A guard surrounds each propeller of a small indoor quadcopter and is also the foot it lands on. Datum: the motor's mounting face, on the rotor axis.

- It sits between a flat 2.5 mm plate above and the motor below. Four M2 × 8 screws, heads on the plate, pass through it on a 9 mm circle into motor threads 2.5 mm deep.
- The motor's shaft end, with a 4 mm clip on it, stands 1.7 mm above the datum.
- The 63 mm propeller turns 12.8 to about 16 mm below the datum; its screw heads end at 16.9 mm.
- Neighbouring rotor axes are 75 mm away, with foam between the rings.
- The screw circles are turned 13° one way on two corners and 13° the other way on the rest. One part must fit all four and look mirrored left to right.
- Air must pass freely from above. A wall bump pushes it sideways with about 13 N, which should not bring it to the blades.
- 8,000 a year.

At 8,000 a year a mould pays, and PC takes knocks well. The part pulls along the rotor axis: the ring has 0.6° of draft outside and the spokes 0.8°.

- **Ring:** 68 mm outside, 1.2 mm thick and 11 mm high, with about 1.2 mm to the blade tips. It ends 19 mm below the motor face, so the screw heads clear the floor by 2.1 mm.
- **Hub:** 3 mm thick. With the 2.5 mm plate it leaves the screws 2.5 mm of thread. Its 5 mm hole clears the shaft clip.
- **Spokes:** three forks leave wide openings for air. They arch down to the ring and are about 4 mm deep at the knee.
- **One part for four corners:** the screw holes are turned 15° from the forks. With that angle the same moulding, rotated, gives mirrored spokes on both hands.

I estimate that 7 to 14 N brings the ring to a blade, so the 13 N bump is not safely covered and must be tested.

CAD program (CadQuery, mm):

```python
"""Guard. The origin is on the rotor axis at the ring's lower edge, z points up, and the motor's mounting face is at z = 19."""

import math
import cadquery as cq

PLATE_TOP, PLATE_T = 24.5, 2.5
PLATE_UNDER = PLATE_TOP - PLATE_T
M2_CLEAR = 2.2
MOTOR_PCD = 9
RING_R, RING_WALL, RING_H, RING_DRAFT, SPOKE_DRAFT = 34, 1.2, 11, 0.6, 0.8
HUB_T, HUB_HOLE, HUB_TURN = 3, 5, 15
MOTOR_FACE = PLATE_UNDER - HUB_T
RING_LEAN = RING_H * math.tan(math.radians(RING_DRAFT))
CROWN_R, KNEE = 11, (25, 20.2)                      # the top of the spokes' arch: flat, then a knee
SOFFIT_R, SOFFIT_KNEE, SOFFIT_FOOT = 7, (24, 16), 10     # its underside, deep at the knee
TINE_OUT = [(3.5, 6, 0), (8.6, 3.5, 6), (23, 7.5, 30), (30.7, 9.1, 3), (32.6, 13, 0), (36, 13, 0)]
TINE_IN = [(36, 4.2, 0), (34.6, 4.2, 0), (31.2, 7.4, 2.5), (22.5, 5.2, 30), (10, 0, 0.5)]


def outline(plane, corners):
    """A closed wire on the workplane from corners (x, y, radius); the first corner is sharp."""
    points = [cq.Vector(x, y) for x, y, _ in corners]
    wire = plane.moveTo(points[0].x, points[0].y)
    for k in range(1, len(corners)):
        p, radius = points[k], corners[k][2]
        if not radius:
            wire = wire.lineTo(p.x, p.y)
            continue
        a, b = (points[k - 1] - p).normalized(), (points[(k + 1) % len(points)] - p).normalized()
        half = a.getAngle(b) / 2
        reach = radius / math.tan(half)
        start, end = p + a * reach, p + b * reach
        middle = p + (a + b).normalized() * (radius / math.sin(half) - radius)
        wire = wire.lineTo(start.x, start.y).threePointArc((middle.x, middle.y), (end.x, end.y))
    return wire.close()


def guard_room():
    """What lies under the spokes and inside the ring."""
    inner = RING_R - RING_WALL
    return (
        cq.Workplane("XZ")
        .moveTo(0, MOTOR_FACE)
        .lineTo(SOFFIT_R, MOTOR_FACE)
        .tangentArcPoint(SOFFIT_KNEE, relative=False)
        .tangentArcPoint((inner - RING_LEAN, SOFFIT_FOOT), relative=False)
        .lineTo(inner, 0)
        .lineTo(0, 0)
        .close()
        .revolve(360, (0, 0, 0), (0, 1, 0))
    )


def guard_skin():
    """The guard's outside: an arched, three-forked spider on a drafted drum."""
    fork = [*TINE_OUT, *TINE_IN]
    fork = [*((x, -y, r) for x, y, r in fork), *reversed(fork[1:-1])]
    spider = []
    for k in range(3):
        c, s = math.cos(math.radians(120 * k)), math.sin(math.radians(120 * k))
        spider += [(x * c - y * s, x * s + y * c, r) for x, y, r in fork]
    spokes = outline(cq.Workplane("XY", origin=(0, 0, RING_H - 1)), spider).extrude(
        PLATE_TOP - RING_H, taper=SPOKE_DRAFT
    )
    return (
        cq.Workplane("XZ")
        .moveTo(0, PLATE_UNDER)
        .lineTo(CROWN_R, PLATE_UNDER)
        .tangentArcPoint(KNEE, relative=False)
        .tangentArcPoint((RING_R - RING_LEAN, RING_H), relative=False)
        .lineTo(0, RING_H)
        .close()
        .revolve(360, (0, 0, 0), (0, 1, 0))
        .intersect(spokes)
        .union(cq.Workplane(obj=cq.Solid.makeCone(RING_R, RING_R - RING_LEAN, RING_H)))
    )


def guard_holes():
    return (
        cq.Workplane("XY", origin=(0, 0, MOTOR_FACE))
        .circle(HUB_HOLE / 2)
        .polarArray(MOTOR_PCD / 2, HUB_TURN, 360, 4)
        .circle(M2_CLEAR / 2)
        .extrude(HUB_T)
    )


result = guard_skin().cut(guard_room()).cut(guard_holes())
```
